The cap closes the top of a signal tower's sounder, keeps the full force of a hose off its piezo disc and helps the disc to be loud. Heights count from the housing's shoulder, which is 48.7 mm across. Inside it a crown 46.8 mm across stands 3.5 mm high, cut by 24 sound slots that also open outside, just below the shoulder. The 35 mm disc faces up at -2, is glued in so that it seals the housing, and sounds at 2 to 2.5 kHz. The deck round it is level with it at radius 18 and falls outward, so that water runs to the slots. The cap may be 60 mm across and 20 mm high. It must take a 50 N sideways push, and be fixed without ultrasound, which could crack the disc. Temperatures run from -25 to +50 °C, and 20,000 are made a year.

Two jobs meet here: a rain lid and a resonator. The lid is 51 mm across and 6 mm high, with 2 mm walls. It rests on the shoulder, and its skirt fits over the crown with 0.1 mm a side for glue, so a sideways push bears on the crown. Its edge overhangs the housing by a little over 1 mm and sheds water past the slots.

Under the roof a ring 36 mm inside reaches down to 0.1 mm above the deck, where it is glued. It shuts in a cavity 6 mm high over the disc. Six ports, 3.2 mm wide and 2.8 mm high with the glue line, give a Helmholtz resonance near 2.5 kHz for rigid walls; the yielding disc will lower it. They sit at the ring's foot, so they drain the cavity too. They also face sound slots, so a level jet can still wet the disc: the disc's glue, not the cap, keeps the housing dry.

Polycarbonate stays tough in the cold. Everything draws one way, so a two-plate injection mould does; a small pocket in the ring's foot hides the gate.

The model, in OpenSCAD:

```openscad
// Sounder cap.

$fn = 144;

DRAFT = 0.6;
SLOPE = tan(DRAFT);
WALL = 2;
COVER_Z = 69;
COVER_H = 6;
COVER_R = 25.5;
COVER_FILLET = 2;
DISC_Z = 67;
// tuned to the disc, 2 to 2.5 kHz; the ports drain it
CAVITY_R = 18;
PORTS = 6;
PORT_W = 3.2;
PORT_H = 2.8;
BOND_LINE = 0.1;
ARC_STEPS = 8;
eps = 0.01;

inner = COVER_R - WALL;
under = COVER_H - WALL;
foot = DISC_Z - COVER_Z + BOND_LINE;

function xy(p) = [p[0], p[1]];
function unit(v) = v / norm(v);

// Arc of radius r that rounds corner c between its neighbours a and b.
function rounded(a, c, b, r) =
    let (
        u = unit(a - c),
        v = unit(b - c),
        half = acos(u * v) / 2,
        centre = c + unit(u + v) * r / sin(half),
        start = c + u * r / tan(half) - centre,
        from = atan2(start[1], start[0]),
        sweep = sign(u[1] * v[0] - u[0] * v[1]) * (180 - 2 * half)
    )
    [for (i = [0 : ARC_STEPS])
        let (t = from + sweep * i / ARC_STEPS)
        centre + r * [cos(t), sin(t)]];

// Solid of revolution from [r, z] corners; a third number rounds the corner.
module turned(points) {
    n = len(points);
    rotate_extrude()
        polygon([
            for (i = [0 : n - 1])
                let (p = points[i])
                each len(p) == 3
                    ? rounded(xy(points[(i + n - 1) % n]), xy(p), xy(points[(i + 1) % n]), p[2])
                    : [p]
        ]);
}

// Drafted rib along +x, thickest at z.
module rib(r0, r1, width, z, height) {
    length = r1 - r0;
    shrink = 2 * height * SLOPE;
    translate([(r0 + r1) / 2, 0, z])
        linear_extrude(height = height, scale = [1 - shrink / length, 1 - shrink / width])
            square([length, width], center = true);
}

difference() {
    turned([
        [inner, 0],
        [COVER_R, 0],
        [COVER_R - COVER_H * SLOPE, COVER_H, COVER_FILLET],
        [0, COVER_H],
        [0, under],
        [CAVITY_R - 0.1, under, 0.3],
        [CAVITY_R, foot],
        [CAVITY_R + 1.3, foot],
        [CAVITY_R + 1.4, under, 0.3],
        [inner - 0.08, under, 0.4]
    ]);

    for (i = [0 : PORTS - 1])
        rotate([0, 0, i * 360 / PORTS])
            rib(CAVITY_R - 1, CAVITY_R + WALL, PORT_W, foot - 1, PORT_H + 1 - BOND_LINE);

    // pocket for the gate
    translate([0, CAVITY_R + 0.65, foot - eps])
        cylinder(r = 2, h = 0.5 + eps);
}
```
